A screw-driving robot slides each product under its bit on this part, which carries the customer's fixture: 10 kg, or 150 N with the bit's push. Measured from the part's middle, it rests on two ledges, each 10 mm wide and 112 long fore and aft, centred 70 left and right. They have M5 threads at (±70, ±37.5) and 4 mm dowels at (±70, 0), which stand 8 proud and whose distance varies by 0.05. A fixed cover lies 8 below the ledges' tops. Fixtures of up to 180 x 150 mm are changed often and must return to the same place. We need 600 a year for dry indoor use.

The fixtures set the size: 200 x 170 mm leaves 10 mm around the largest. I mill it from 10 mm 6061 plate. With 150 N in mid-span it bends 150 x 140³ / (48 x 69,000 x 9,300) = 0.013 mm, so ribs are not needed.

Four M5 screws hold it down, their heads sunk 5.2 mm so that a fixture can lie flat over them. The left dowel enters a round 4 mm hole and sets the place. The right one enters a slot 4.03 wide and 5 long, which sets the angle and forgives the varying distance.

For fixtures there are 56 M5 threads on a 25 mm grid, and two 6 mm reamed holes 125 apart on the centre line for the fixture's own dowels. The threads go right through, so a fixture screw must not stand more than 8 mm out below, or it meets the cover. In the two rows 62.5 left and right of the middle, the five middle threads reach out to 62.5 + 2.5 = 65 mm, just where the ledges begin, so screws there must end inside the plate, or they rub on the ledges.

CAD program (CadQuery, mm):

```python
"""Table."""

import cadquery as cq

CLEARANCE = {2: 2.4, 3: 3.4, 4: 4.5, 5: 5.5, 6: 6.6, 8: 9}  # ISO 273 medium
COUNTERBORE = {3: 6.5, 4: 8, 5: 9.5, 8: 14}
COUNTERBORE_DEPTH = {3: 3, 4: 4.2, 5: 5.2, 8: 8.2}
DOWEL_SLOT = {3: (4, 3.03), 4: (5, 4.03), 6: (7, 6.03)}  # length and width for the second dowel of a pair
TABLE_SIZE = (200, 170)
TABLE_T = 10
TABLE_GRID = 25


def grid(us, vs):
    return [(u, v) for u in us for v in vs]


def both(u):
    return (-u, u)


TABLE_DOWEL_XY = grid(both(70), [0])
TABLE_SCREW_XY = grid(both(70), both(37.5))


def make_table():
    return (
        cq.Workplane("XY")
        .box(*TABLE_SIZE, TABLE_T, centered=(True, True, False))
        .edges("|Z")
        .fillet(4)
        .faces(">Z")
        .workplane(origin=(0, 0, TABLE_T))
        .pushPoints(TABLE_SCREW_XY)
        .cboreHole(CLEARANCE[5], COUNTERBORE[5], COUNTERBORE_DEPTH[5])
        .pushPoints(TABLE_DOWEL_XY[:1])
        .hole(4)
        # In line with the first dowel: it sets the angle and leaves their distance free.
        .pushPoints(TABLE_DOWEL_XY[1:])
        .slot2D(*DOWEL_SLOT[4])
        .cutThruAll()
        .rarray(TABLE_GRID, TABLE_GRID, 8, 7)  # M5 fixture grid
        .hole(5)
        .pushPoints(grid([0], both(2.5 * TABLE_GRID)))  # 6 H7 for ISO 2338 dowels
        .hole(6)
    )


result = make_table()
```
